- Links a servo in an aircraft's body to the control surface of its left wing. The wing is pushed on and pulled off by hand, and the link must make and break by itself.
- Datum: the servo's axis where it passes the body's side; positive outward.
- Servo output: spline of 21 teeth, 4.8 mm across, from -5.5 to -2.5 mm, with an M2 thread in its end. The screw's head is 4 mm across.
- The body leaves a 9.4 mm arch round the axis.
- The surface's end piece begins 3 mm out, with a nose bevelled by 4 mm above and below, and has its full thickness only from 8.9 mm out. Where it is to be gripped, 12.5 mm behind the axis, it is 10.7 mm thick there, growing to 10.8 mm at 15 mm out. Its upper face lies level with the axis.
- Travel 25° each way; stall torque 0.18 N m.
- 1,500 a year.

Stall torque at 12.5 mm from the axis is 0.18 / 0.0125 = 14 N, and the link must also spring over the end piece at every fitting. Nylon (PA6) does both and moulds the spline's fine teeth in one shot.

The hub is 8 mm across, which leaves about 1.5 mm of wall round the spline and turns freely in the 9.4 mm arch. A web of 1.5 mm takes the screw, whose head sinks into the hub, out of the end piece's way.

A plate 1.6 mm thick leads from the hub to two jaws, 12 mm wide and 1.5 mm thick at the root. They stand 0.15 mm too close on each face, so they take up all play. The end piece bears on them first where its bevel ends, 6.4 mm from the plate, and strains them by 3 x 1.5 x 0.15 / (2 x 6.4²) = 0.82%, which nylon bears at every fitting. Their tips are rounded and open outward as a lead-in. The upper jaw is slotted.

The part in CadQuery (millimetres):

```python
"""Left coupler."""

import math
import cadquery as cq

DRAFT = 0.7
GROOVE_W = 2.5
GROOVE_Z = -0.6
GROOVE_AFT = 22
CUFF_TOP, CUFF_BOTTOM = (0.6, 0.05), (-11.6, -0.09)  # height at the hinge line, and slope
JAW_LEAD = (2.1, 10)
JAW_SLOT = (4, 8)
FORK_V, FORK_W, FORK_REACH, FORK_WALL, FORK_GRIP, ARM_U, ARM_T, COUPLER_D = -12.5, 12, 15, 1.4, 0.15, 0.9, 1.6, 8
CLEAR = 2.2
SPLINE_D, SPLINE_TEETH, SPLINE_H, SPLINE_TOP = 4.8, 21, 3, -2.5


def sin(degrees):
    return math.sin(math.radians(degrees))


def cos(degrees):
    return math.cos(math.radians(degrees))


def tan(degrees):
    return math.tan(math.radians(degrees))


def turned(profile):
    """A profile of (radius, u) turned about the hinge line."""
    return cq.Workplane("XY").polyline([(u, r) for r, u in profile]).close().revolve(360, (0, 0, 0), (1, 0, 0))


def along_hinge(section, start, end):
    """A section of (v, z) drawn along the hinge line, in the hinge's frame."""
    return cq.Workplane("YZ", origin=(start, 0, 0)).polyline(section).close().extrude(end - start)


def groove_rear(z):
    return -GROOVE_W / 2 + (z - GROOVE_Z) * tan(GROOVE_AFT)


def cuff_wedge(inset, flare=tan(DRAFT)):
    """The elevon's inner end as a wedge of flat faces, which opens outward by the flare."""
    sections = []
    for u in (0, 60):
        out = flare * u - inset

        def top(v):
            return CUFF_TOP[0] + CUFF_TOP[1] * v + out

        def bottom(v):
            return CUFF_BOTTOM[0] + CUFF_BOTTOM[1] * v - out

        def front(z):
            return groove_rear(z) - 0.8 + out / cos(GROOVE_AFT)

        v0, v1 = front(top(0)), front(bottom(-6))
        points = [(u, v0, top(v0)), (u, -48, top(-48)), (u, -48, bottom(-48)), (u, v1, bottom(v1))]
        sections.append(cq.Wire.makePolygon([cq.Vector(*p) for p in points], close=True))
    return cq.Workplane(obj=cq.Solid.makeLoft(sections, True))


def jaw_slot(width, start, end):
    return cq.Workplane("XY", origin=(0, 0, -3)).moveTo((start + end) / 2, FORK_V).slot2D(end - start, width).extrude(8)


def spline_socket():
    """The servo's 21-tooth spline of 4.8, along u."""
    tips, roots = SPLINE_D / 2 + 0.03, SPLINE_D / 2 - 0.18
    teeth = [
        (r * cos(a), r * sin(a))
        for k in range(SPLINE_TEETH)
        for r, a in (
            (roots, 360 * k / SPLINE_TEETH),
            (tips, 360 * k / SPLINE_TEETH + 3),
            (tips, 360 * (k + 1) / SPLINE_TEETH - 3),
        )
    ]
    return along_hinge(teeth, SPLINE_TOP - SPLINE_H, SPLINE_TOP)


def make_right_coupler():
    """A hub on the servo's spline, an arm along the body's side, and a fork whose jaws grip the fitting."""
    hub_start, face = SPLINE_TOP - SPLINE_H + 0.5, ARM_U + ARM_T
    r, centre = FORK_W / 2 - 0.3, FORK_REACH - FORK_W / 2
    coupler = (
        cq.Workplane("XY", origin=(0, 0, -20))
        .moveTo(centre, FORK_V + r)
        .lineTo(ARM_U, FORK_V + FORK_W / 2)
        .lineTo(ARM_U, FORK_V - FORK_W / 2)
        .lineTo(centre, FORK_V - r)
        .threePointArc((centre + r - 0.3, FORK_V), (centre, FORK_V + r))
        .close()
        .extrude(30)
        .intersect(cuff_wedge(-FORK_WALL, -tan(DRAFT)))
    )
    beyond_arm = cq.Workplane("XY").box(30 - face, 50, 30, centered=False).translate((face, -40, -20))
    for gap in (cuff_wedge(FORK_GRIP), cuff_wedge(JAW_LEAD[0], tan(JAW_LEAD[1]))):
        coupler = coupler.cut(gap.intersect(beyond_arm))
    coupler = coupler.cut(jaw_slot(JAW_SLOT[0], JAW_SLOT[1], 30))  # the upper jaw is forked
    arm = along_hinge([(0, 2.2), (-7, 2.1), (-7, -12.5), (-6, -12.5), (3, -2)], ARM_U, face)
    hub = turned([(0, hub_start), (COUPLER_D / 2 - 0.1, hub_start), (COUPLER_D / 2, ARM_U), (COUPLER_D / 2, face), (0, face)])
    bore = turned([(0, hub_start), (CLEAR / 2, hub_start), (CLEAR / 2, SPLINE_TOP + 1.5), (2.2, SPLINE_TOP + 1.5), (2.3, face), (0, face)])
    return coupler.union(arm).union(hub).cut(spline_socket()).cut(bore)


piece = make_right_coupler()

result = piece.mirror("XZ")
```
